A gear motor in a robot's track drive turns its sprocket through a sliding-ring coupling that forgives 0.5 mm of offset, and this part is the coupling's half on the motor shaft. The shaft is 8 mm across with a flat 3 mm from its axis along the last 16 mm; the bronze ring is 6 mm thick, has a slot 14.08 mm wide and 25 mm long, crossed at its middle by an 8.08 mm wide one for the sprocket's two dogs, and overlaps the last 5.25 mm of the shaft. Torque reaches 4 N m both ways in a greased, closed case, a bearing leaves 7.5 mm of room back from the shaft's end, and 20 are needed a year.

The ring must slide along this hub while it takes torque in both directions, so the hub is a 24 mm disc with two flats 14 mm apart. That leaves 0.08 mm of play in the slot and 0.5 mm of float at each end.

At 4 N m the flats press on the ring with about 13 MPa at their ends, taking 5.25 mm of overlap. That is easy for C45 steel on bronze. The hub is 7 mm long and clears the bearing by 0.5 mm.

Flats and D-shaped bore are milled in one set-up, so they stay true to each other. The bore has 0.03 mm of play, and small reliefs at the ends of its flat let the cutter finish the corners. An M4 set screw bears on the shaft's flat. It runs along the hub's long way, where there are 9 mm of metal, so a screw 8 mm long stays below the surface. The part is blackened.

The part in OpenSCAD (millimetres):

```openscad
// Coupling hub.

$fn = 96;

MOTOR_SHAFT = 8;
MOTOR_FLAT = 3;
DRIVER_D = 24;
DRIVER_AF = 14;
DRIVER_L = 7;
DRIVER_PLAY = 0.03;
DRIVER_RELIEF = 2.6;
eps = 0.01;

module driver_edge() {
    intersection() {
        circle(d = DRIVER_D);
        square([2 * DRIVER_D, DRIVER_AF], center = true);
    }
}

// A D-bore, relieved at both ends of its flat.
module driver_bore() {
    flat = MOTOR_FLAT + DRIVER_PLAY / 2;
    relief_x = flat - DRIVER_RELIEF / 2;
    relief_y = sqrt(pow(MOTOR_SHAFT, 2) - 4 * pow(MOTOR_FLAT, 2)) / 2;

    difference() {
        circle(d = MOTOR_SHAFT + DRIVER_PLAY);
        translate([relief_x, -MOTOR_SHAFT])
            square([MOTOR_SHAFT, 2 * MOTOR_SHAFT]);
    }
    hull()
        for (y = [-relief_y, relief_y])
            translate([relief_x, y])
                circle(d = DRIVER_RELIEF);
}

module hub() {
    difference() {
        linear_extrude(DRIVER_L)
            driver_edge();
        translate([0, 0, -eps])
            linear_extrude(DRIVER_L + 2 * eps)
                driver_bore();
        translate([0, 0, DRIVER_L / 2])
            rotate([0, 90, 0])
                cylinder(r = 2, h = DRIVER_D);
    }
}

hub();
```
